The energy store of a 350 V electrolytic capacitor must give about 3,200 µF and carry 10 A of ripple. It stands in a case of 61.5 mm bore, on a floor with a central pin tapering from 8 to 6 mm. The cover's underside is 86 mm above that floor, and 10 mm below it must stay free for folded connections. Two crossing cover ribs, 3 mm thick, 46 mm long and at ±60° to the terminal line, reach 12 mm down to hold the roll still. An 8 mm cover pin reaches 20 mm down. Connections for the two poles leave upward on opposite sides of the axis. Stock etched foil gives 0.52 µF/cm², and foils with papers build up 0.25 mm a turn. Make 18,000 a year.

Capacitance fixes the foil area: 3,200 / 0.52 is about 6,200 cm². A roll 75 mm long, with 3 mm of bare paper at each end, leaves 69 mm of active width, so 9 m of foil is needed. On an 8 mm core, 92 turns build up to 54 mm across, and at a mean diameter of 31 mm they hold that 9 m. This passes easily into the 61.5 mm bore.

The core stays hollow, so the pins of floor and cover centre the roll. At 75 mm length its top lies 11 mm below the cover. The ribs therefore sink 1 mm into the paper margin, which stops the roll turning and stays clear of the foil.

Each foil has three tabs, 10 mm wide and 60 mm deep in the roll, at radii of 24.7, 19.3 and 11.6 mm. They divide the foil's length evenly, so current travels at most 1.5 m along it.

The part in OpenSCAD (millimetres):

```openscad
// Winding.

$fn = 96;

CASE_H = 98;
COVER_SUNK = 1;
BOSS_H = 5;
TERMINAL_PROUD = 3;
SLEEVE_T = 0.4;
DISC_T = 0.5;
FLOOR = 3;
COVER_T = 8;
DRAFT = 1;
ROLL_D = 54;
ROLL_H = 75;
CORE_D = 8;
HEAD_ROOM = CASE_H - COVER_SUNK - COVER_T - FLOOR - ROLL_H;
RIB_L = 46;
RIB_T = 3;
RIB_ANGLE = 60;
RIB_BITE = 1;  // the ribs sink into the winding's paper margin as the can is closed
TERMINAL_L = 17;
TABS = 3;
TAB_W = 10;
TAB_T = 0.2;
TAB_L = 70;
TAB_RADII = [for (k = [0 : TABS - 1])
    sqrt(pow(ROLL_D, 2) - (pow(ROLL_D, 2) - pow(CORE_D, 2)) * (k + 0.5) / TABS) / 2];  // evenly along the foil
CLAMP_T = 1;
CAN_Z = CLAMP_T;
CASE_Z = CAN_Z + SLEEVE_T + DISC_T;
ROLL_Z = CASE_Z + FLOOR;
COVER_Z = CASE_Z + CASE_H - COVER_SUNK;
BAR_Z = COVER_Z + BOSS_H + TERMINAL_PROUD;
eps = 0.01;

module ribs() {
    h = HEAD_ROOM + RIB_BITE;
    for (angle = [-RIB_ANGLE, RIB_ANGLE])
        rotate([0, 0, angle])
            hull()
                for (side = [-1, 1])
                    translate([side * (RIB_L - RIB_T) / 2, 0, -COVER_T - h])
                        cylinder(h = h, r1 = RIB_T / 2 - h * tan(DRAFT), r2 = RIB_T / 2);
}

// anode and cathode foil, parted by soaked paper, as one roll
difference() {
    cylinder(h = ROLL_H, d = ROLL_D);
    translate([0, 0, -eps])
        cylinder(h = ROLL_H + 2 * eps, d = CORE_D);
    // cathode tabs toward -x, anode tabs toward +x
    for (side = [-1, 1], r = TAB_RADII)
        translate([side * r - TAB_T / 2, -TAB_W / 2, BAR_Z - TERMINAL_L - TAB_L - ROLL_Z])
            cube([TAB_T, TAB_W, TAB_L]);
    // wound with a flat end, and drawn as the cover dents it
    translate([0, 0, COVER_Z - ROLL_Z])
        ribs();
}
```
